A floor robot's start button passes a finger's push down to a small key on the circuit board. Measured from the floor and the body's centre, with the nose toward −y, the key's top is at (0, −100), z 60.6, and it travels 0.3 mm. The finger reaches it through a hole 20.8 across in the roof, which lies between z 75 and z 80. Two bosses under the roof at (±5.5, −72) end at z 70.2 and take 2.2 mm thread-forming screws from below. A dust cover between z 62.2 and z 65.8 has a 5 mm hole over the key. The button must return by itself, must not hold the key down, and should sit level with the roof. We need 50,000 a year.

One polycarbonate moulding does the work of cap, guide and return spring. The cap is 20 across at its foot and narrows to 19.8, which leaves about 0.5 mm all round in the roof's hole, and its top is at z 80. It is hollow, with a 1.6 mm roof. A stem 3.2 across at its root reaches down to 0.05 mm above the key, so that the key answers at once. Board, key, roof and stem can together be some 0.3 mm out, so the stem may stand 0.35 mm clear or rest on the key. If it rests there, the arms give by 0.25 mm and press with only about 0.1 N; a key of this kind takes over 1 N to switch, so it is not held down.

Two arms, 3 wide and 1.2 thick, run back to a plate with the two screw holes. About 16 mm of each arm is free to bend. Pressing the stem down 0.35 mm takes only some 0.15 N at 2,300 MPa, and the 0.65 mm that the widest gap asks for takes some 0.26 N, so the finger feels the key and not the arms. Two arms set 10 mm apart also keep the cap from twisting in its hole. The mould parts under the arms and needs no slides.

CAD program (FreeCAD, mm):

```python
"""Button. A cap on two spring arms; its stem stands over the board's key."""

import math

import FreeCAD as App
import Part
from FreeCAD import Vector

DRAFT = 0.6
SMALL_CLEAR = 2.5
SIDES = (1, -1)  # left, right
HEIGHT = 80
BUTTON_AT, BUTTON_D, BUTTON_ROOT, BUTTON_Z, KEY_H = (0, -100), 20, -75, 69, 5
BUTTON_SCREWS = [(s * 5.5, BUTTON_ROOT + 3) for s in SIDES]
BOARD_Z, BOARD_T = 54, 1.6


def drafted(d, place, z0, z1, draft=DRAFT):
    """The disc at z0, extruded to z1 and narrowing on its way by the draft."""
    length = abs(z1 - z0)
    end_radius = d / 2 - length * math.tan(math.radians(draft))
    return Part.makeCone(d / 2, end_radius, length, Vector(*place, z0), Vector(0, 0, z1 - z0))


(x, y), arm = BUTTON_AT, BUTTON_Z + 1.2
thickness = arm - BUTTON_Z

root = Part.makeBox(18, 6, thickness, Vector(-9, BUTTON_ROOT, BUTTON_Z))
corners = [e for e in root.Edges if abs(e.Vertexes[0].Z - e.Vertexes[1].Z) > 0.1]
root = root.makeFillet(2, corners)
arms = [
    Part.makeBox(3, BUTTON_ROOT - (y + 5), thickness, Vector(x0, y + 5, BUTTON_Z))
    for x0 in (3.5, -6.5)
]

cap = drafted(BUTTON_D, BUTTON_AT, BUTTON_Z, HEIGHT)
cap = cap.makeFillet(1, [e for e in cap.Edges if e.CenterOfMass.z > HEIGHT - 0.1])

button = root.multiFuse(arms + [cap]).removeSplitter()
button = button.cut(drafted(BUTTON_D - 3.2, BUTTON_AT, BUTTON_Z, HEIGHT - 1.6))
stem = drafted(3.2, BUTTON_AT, HEIGHT - 1, BOARD_Z + BOARD_T + KEY_H + 0.05)
button = button.fuse(stem)
for place in BUTTON_SCREWS:
    button = button.cut(Part.makeCylinder(SMALL_CLEAR / 2, thickness + 2, Vector(*place, BUTTON_Z - 1)))

result = button.removeSplitter()
Part.show(result)
```
